A folding propeller needs a lower half that holds two blades and sits on the motor. Datum: the seat on the motor is z = 0, on the rotor's axis.

- Motor: a raised seat 26 mm across with M3 threads at (0, ±9.5), and a shaft head 12 mm across and 2 mm high in the middle. Beyond the seat its face drops 2.5 mm, with 10 mm holes at (±22, 0).
- Blades: eyes at (±22, 0), roots 4.5 mm thick with an 11 mm radius, and a 0.25 mm washer on each side. They fold 90° either way and must not swing much further.
- A 3 mm cap closes the top. Through it come shoulder screws 4 x 12 mm, with M3 ends 7 mm long and lock nuts 5.5 mm across flats.
- Loads: each blade pulls outward with 1,000 N at 5,200 rpm; thrust 51 N, torque 1.3 N m.
- Yearly need: 72.

The blades' pull sets the layout: each pivot should be held above and below the root. I mill the hub from 6061, with the nuts' wells cut from below.

The floor is 8 mm thick, and 5 mm above it takes a root and two washers. The 12 mm shoulder passes the cap and goes 4 mm into the floor. Half the pull there gives 500 / (4 x 3.6) = 35 MPa in bearing. A 10 mm well, 3.5 mm deep, takes the nut. The nut seats 0.5 mm short of the shoulder, so it can clamp the root and set the folding friction.

The centre keeps its full height between the blades, as a boss that ends 10.8 mm from the axis. Each root clears it by 0.2 mm, and its straight side meets it just past 90°. The plan is a bar 16 mm wide through a 28 mm disc, blended by 5 mm. The 12 mm bore centres the hub on the shaft's head.

The part in build123d (millimetres):

```python
"""Blade hub."""

import math
from build123d import *

M3_CLEAR = 3.4
LEAD_IN = 0.4
SHAFT_HEAD_D = 12
BLADE_PIVOT = 22
BLADE_ROOT_R = 11
BLADE_ROOT_T = 4.5
BLADE_WASHER_T = 0.25
BLADE_PIN, BLADE_SHOULDER, BLADE_TAKE_UP, BLADE_NUT_WELL = 4, 12, 0.5, 10
PROP_FLOOR, PROP_CAP_T, PROP_BAR_W, PROP_HUB_D, PROP_SCREW_R, PROP_BLEND = 8, 3, 16, 28, 9.5, 5
PROP_GAP = BLADE_ROOT_T + 2 * BLADE_WASHER_T
PROP_BOSS = BLADE_PIVOT - BLADE_ROOT_R - 0.2
PROP_TOP = PROP_FLOOR + PROP_GAP + PROP_CAP_T
BLADE_SEAT = PROP_TOP - BLADE_SHOULDER  # the shoulder reaches into the hub, and takes the blade's 1000 N in double shear
BLADE_NUT_Z = BLADE_SEAT - BLADE_TAKE_UP  # the nut stays short of the shoulder, and clamps the root with about 400 N
X, Y, Z = (1, 0, 0), (0, 1, 0), (0, 0, 1)
DOWN = (0, 0, -1)
CUT = Mode.SUBTRACT


def both(half):
    return -half, half


def block(xs, ys, zs, mode=Mode.ADD, r=0, about=Axis.Z):
    """A block between limits, with the edges along one axis rounded."""
    (x0, x1), (y0, y1), (z0, z1) = sorted(xs), sorted(ys), sorted(zs)
    solid = Solid.make_box(x1 - x0, y1 - y0, z1 - z0, Plane((x0, y0, z0)))
    add(solid.fillet(r, solid.edges().filter_by(about)) if r else solid, mode=mode)


def rod(d, start, way, length, mode=Mode.ADD):
    add(Solid.make_cylinder(d / 2, abs(length), Plane(start, z_dir=Vector(way) * length)), mode=mode)


def hole(d, start, way, depth):
    rod(d, start, way, depth, CUT)


def lead_in(d, mouth, way, size=LEAD_IN):
    add(Solid.make_cone(d / 2 + size, 0, d / 2 + size, Plane(mouth, z_dir=way)), mode=CUT)


def prism(face, limits, way=Z, mode=Mode.ADD):
    """Extrudes a face drawn in (y, z), (x, z) or (x, y) between two limits along X, Y or Z."""
    plane = {X: Plane.YZ.offset(limits[0]), Y: Plane.XZ.offset(-limits[0]), Z: Plane.XY.offset(limits[0])}[way]
    extrude(plane * face, amount=limits[1] - limits[0], dir=way, mode=mode)


PROP_SCREWS = [(0, y) for y in both(PROP_SCREW_R)]
BLADE_PIVOTS = [(BLADE_PIVOT, 0), (-BLADE_PIVOT, 0)]


def prop_plan():
    with BuildSketch() as plan:
        SlotCenterToCenter(2 * BLADE_PIVOT, PROP_BAR_W)
        Circle(PROP_HUB_D / 2)
        fillet(plan.vertices().filter_by_position(Axis.X, *both(PROP_HUB_D / 2)), PROP_BLEND)
    return plan.face()


top = PROP_FLOOR + PROP_GAP
with BuildPart() as hub:
    prism(prop_plan(), (0, top))
    for x, y in BLADE_PIVOTS:
        block((math.copysign(PROP_BOSS, x), 2 * x), both(PROP_HUB_D), (PROP_FLOOR, top), CUT)  # the boss between stops the folded blades
        hole(BLADE_PIN, (x, y, 0), Z, top)
        lead_in(BLADE_PIN, (x, y, PROP_FLOOR), DOWN)
        hole(BLADE_NUT_WELL, (x, y, 0), Z, BLADE_NUT_Z)
    hole(SHAFT_HEAD_D, (0, 0, 0), Z, top)
    for at in PROP_SCREWS:
        hole(M3_CLEAR, (*at, 0), Z, top)

result = hub.part
```
